The gear sits on a toy robot's wheel axle, just outside the gearbox wall, and turns the wheel.

Zero is the axle's shoulder, 0.15 mm off the wall; distances run outward.
- Axle: steel, 4.0 mm, knurled beyond the 5 mm shoulder. Permanent fit.
- Driven by an acetal pinion: 14 teeth, module 0.5, 20°, profile shift +0.2, tip diameter 8.15, from 0 to 5.2. Ratio 2 to 1, centres 10.5 apart.
- Bearing play, with the tilt it allows both shafts, can open the centres by another 0.25.
- Wings of a nut turn past at 6.4, outside a 9 mm circle.
- Torque: 0.07 N m at stall, up to 0.1 when the wheel is forced by hand.
- About 107 rpm, greased; 30,000 needed yearly.

Two to one against 14 teeth gives 28, with a shift of −0.2 to suit the pinion. The bearing play is the real difficulty. With the centres 0.25 further apart, short module 0.5 teeth would lose much of their mesh. I lengthen the tips to a diameter of 14.95, so the teeth overlap by 4.08 + 7.48 − 10.5 = 1.05 mm, and still by 0.8 at the worst.

A forced wheel puts 0.1 / 0.007 = 14 N on a tooth 4.5 wide, about 14 / (4.5 × 0.5 × 0.2) = 31 MPa at its root. The form factor is 0.2, not a standard tooth's 0.35, as the root is only 0.79 mm thick under a tooth 1.28 high. Moist PA6 yields at about 40 MPa, so it carries that, though with little to spare, and it runs well on acetal.

The same torque means 50 N at the axle's surface. So the hub is 5.8 long, 1 mm more than the toothed part needs, with 2 mm of wall round a 3.94 bore. The teeth start 0.3 out from the shoulder, which keeps them off the wall.

The gear is injection moulded, with its teeth in one half of the mould and the gate on the hub.

The model, in CadQuery:

```python
"""Output gear."""

import math
import cadquery as cq

DRAFT = 0.5
LEAD_IN = 0.3
GRIP = 0.06                 # interference on the axle, not counting its knurl
AXLE_D = 4
MODULE, PRESSURE_ANGLE, BACKLASH, ROOT_R = 0.5, 20, 0.06, 0.15
OUTPUT_TEETH = 28
PINION_SHIFT = 0.2
OUTPUT_FACE = 4.5
LONG_ADDENDUM, DEDENDUM = 1.15, 1.4
OUTPUT_HUB_D, OUTPUT_L = 8, 5.8


def turned(*points):
    """A profile of (radius, height) points, revolved about Z."""
    return cq.Workplane("XZ").polyline(points).close().revolve(360, (0, 0, 0), (0, 1, 0))


def bore(d, z0, z1):
    """A hole with a lead-in at both mouths."""
    r = d / 2
    return turned((0, z0), (r + LEAD_IN, z0), (r, z0 + LEAD_IN), (r, z1 - LEAD_IN), (r + LEAD_IN, z1), (0, z1))


def gear_outline(wp, teeth, shift, addendum):
    """Involute teeth with rounded roots; one is centred on +X."""
    alpha = math.radians(PRESSURE_ANGLE)
    pitch = MODULE * teeth / 2
    base, tip, root = pitch * math.cos(alpha), pitch + MODULE * (addendum + shift), pitch - MODULE * (DEDENDUM - shift)
    thick = MODULE * (math.pi / 2 + 2 * shift * math.tan(alpha)) - BACKLASH
    involute = lambda a: math.tan(a) - a
    half = lambda r: thick / (2 * pitch) + involute(alpha) - involute(math.acos(min(base / r, 1)))
    polar = lambda r, a: (r * math.cos(a), r * math.sin(a))
    step, blend = 2 * math.pi / teeth, math.asin(ROOT_R / (root + ROOT_R))
    radii = [base + (tip - base) * (k / 4) ** 1.5 for k in range(5)]
    foot = (root + ROOT_R) * math.cos(blend)
    flank = half(base)

    wp = wp.moveTo(*polar(foot, -flank))
    for a in (k * step for k in range(teeth)):
        wp = (
            wp.lineTo(*polar(base, a - flank))
            .spline([polar(r, a - half(r)) for r in radii[1:]], includeCurrent=True)
            .threePointArc(polar(tip, a), polar(tip, a + half(tip)))
            .spline([polar(r, a + half(r)) for r in radii[-2::-1]], includeCurrent=True)
            .lineTo(*polar(foot, a + flank))
            .tangentArcPoint(polar(root, a + flank + blend), relative=False)
            .threePointArc(polar(root, a + step / 2), polar(root, a + step - flank - blend))
            .tangentArcPoint(polar(foot, a + step - flank), relative=False)
        )
    return wp.close()


def make_output_gear():
    gear = gear_outline(
        cq.Workplane("XY", origin=(0, 0, LEAD_IN)), OUTPUT_TEETH, -PINION_SHIFT, LONG_ADDENDUM
    ).extrude(OUTPUT_FACE)

    # the hub is widest at the gear's lower face and narrows towards both ends
    r, slope = OUTPUT_HUB_D / 2, math.tan(math.radians(DRAFT))
    hub = turned(
        (0, 0),
        (r - LEAD_IN * slope, 0),
        (r, LEAD_IN),
        (r - (OUTPUT_L - LEAD_IN) * slope, OUTPUT_L),
        (0, OUTPUT_L),
    )
    return gear.union(hub).cut(bore(AXLE_D - GRIP, 0, OUTPUT_L))


result = make_output_gear()
```
